The job is the rear half of a hollow robot column, 58 wide, 160 deep and 640 mm high. Measure from its left face, front face and the deck.

The front half ends at depth 132 on the left wall and 28 on the right; the halves are butt welded there. At the foot, two M8 bolts hold the rear side to an angle, at 38 and 197 from the left, 21 high. Tubes and leads enter from the right, about 260 high; others leave the rear through a 25 mm grommet hole at 29, height 470.

Two 18 mm sleeves pass the right wall at depth 80. Their mid-positions are 446 and 598 high, and they need 20 mm of vertical adjustment. A sensor box takes M4 screws at (86, 220) and (117, 184) on the rear side.

The arm bends the column by 100 N m and twists it by 118 N m. We build 40 a year.

I fold this half from 3 mm 304 with two bends. It keeps the right wall from depth 28 back and a 28 mm lip of the left one, which places both seams in flat sheet, clear of the bends.

The outer foot bolt lies well outside the 58 mm column, so the rear side runs on as a flat gusset: 212 mm wide up to 90 mm, then sloping in to the column at 270. The right wall starts above it, at 273, which leaves the opening for the tubes. A 3 mm round relief ends the cut at the bend.

Along that opening the column cannot resist twist as a closed box. The two sides take it as a pair of forces, 118 / 0.157 = 750 N each. Over 273 mm that bends a 212 × 3 plate to about 9 MPa.

The sleeve slots are 19 mm wide with 20 mm between end centres.

The part in CadQuery (millimetres):

```python
"""Column rear."""

import cadquery as cq

BOTH = (-1, 1)
CLEAR = {2.5: 2.9, 3: 3.4, 4: 4.5, 5: 5.5, 6: 6.6, 8: 9, 10: 11}

DECK_Z = 660
COL_X, COL_W, COL_D, COL_TOP = -64, 58, 160, 1306  # x of its left face
COL_T, COL_R, COL_LIP, COL_CAP_T = 3, 4, 28, 6
COL_H = COL_TOP - COL_CAP_T - DECK_Z
GUSSET_OUT, GUSSET_KNEE, GUSSET_TOP, RELIEF = 212, 90, 270, 3  # from the column's left face and the deck
ANGLE_SLOT_Z = 21
COL_BOLT_X = (-26, 133)
COL_REAR_WAY, COL_REAR_WAY_D = 1130, 25  # the tubes leave the column here for the swing unit
BOX_DOWN = 80
BOX_SCREWS = [(-24, 11), (24, 11)]
SWING_Z = 1190
CLAMP_Y, CLAMP_Z, CLAMP_TRAVEL, CLAMP_RISE, SLEEVE_D = COL_D / 2, 76, 20, 2, 18  # the unit is drawn 2 under the top of its height setting
SEAM_Y = COL_D - COL_LIP

RELIEF_X = COL_W - COL_T - COL_R - COL_T / 2
GUSSET = [(RELIEF_X - RELIEF, 0), (GUSSET_OUT, 0), (GUSSET_OUT, GUSSET_KNEE), (COL_W, GUSSET_TOP), (RELIEF_X - RELIEF, GUSSET_TOP)]
CLAMP_SLOTS = [(CLAMP_Y, SWING_Z + s * CLAMP_Z + CLAMP_RISE - CLAMP_TRAVEL / 2 - DECK_Z) for s in BOTH]


def rear_sheet():
    """Sketches on it have x to the right and z up, and grow toward the front."""
    return cq.Workplane("XZ", origin=(0, COL_D, 0))


def rounded_bar(wide, high, r):
    return (
        cq.Workplane("XY", origin=(COL_W / 2, COL_D / 2, 0))
        .rect(wide, high)
        .extrude(COL_H)
        .edges("|Z")
        .fillet(r)
    )


# A closed frame of sheet with four bends
column = rounded_bar(COL_W, COL_D, COL_R + COL_T).cut(
    rounded_bar(COL_W - 2 * COL_T, COL_D - 2 * COL_T, COL_R)
)

# Gusset, with a relief where it meets the bend
column = column.cut(
    cq.Workplane("XY", origin=(RELIEF_X, 0, 0))
    .box(COL_W - RELIEF_X, COL_D, GUSSET_TOP + RELIEF, centered=False)
)
column = column.union(rear_sheet().polyline(GUSSET).close().extrude(COL_T))
column = column.cut(
    rear_sheet().center(RELIEF_X, GUSSET_TOP + RELIEF / 2).circle(RELIEF / 2).extrude(COL_T)
)

# The rear half keeps what lies behind the seams
seams = [(-1, SEAM_Y), (COL_W / 2, SEAM_Y), (COL_W / 2, COL_LIP), (GUSSET_OUT + 1, COL_LIP)]
edge = COL_D + 1
column = column.intersect(
    cq.Workplane("XY")
    .polyline(seams + [(GUSSET_OUT + 1, edge), (-1, edge)])
    .close()
    .extrude(COL_H)
)

# Angle bolts
column = column.cut(
    rear_sheet()
    .pushPoints([(x - COL_X, ANGLE_SLOT_Z) for x in COL_BOLT_X])
    .circle(CLEAR[8] / 2)
    .extrude(COL_T)
)

# Clamp slots
wide = SLEEVE_D + 1  # the sleeves pass the right wall and clamp the left one
column = column.cut(
    cq.Workplane("YZ", origin=(COL_W - COL_T, 0, 0))
    .pushPoints(CLAMP_SLOTS)
    .slot2D(CLAMP_TRAVEL + wide, wide, 90)
    .extrude(COL_T)
)

# Tubes
column = column.cut(
    rear_sheet()
    .center(COL_W / 2, COL_REAR_WAY - DECK_Z)
    .circle(COL_REAR_WAY_D / 2)
    .extrude(COL_T)
)

# Sensor box, seated along the slope of the gusset
box_seat = cq.Plane(
    origin=(COL_W, COL_D, GUSSET_TOP),
    xDir=(GUSSET_OUT - COL_W, 0, GUSSET_KNEE - GUSSET_TOP),
    normal=(0, 1, 0),
)
column = column.cut(
    cq.Workplane(box_seat)
    .pushPoints([(BOX_DOWN + x, y) for x, y in BOX_SCREWS])
    .circle(CLEAR[4] / 2)
    .extrude(-COL_T)
)

result = column
```
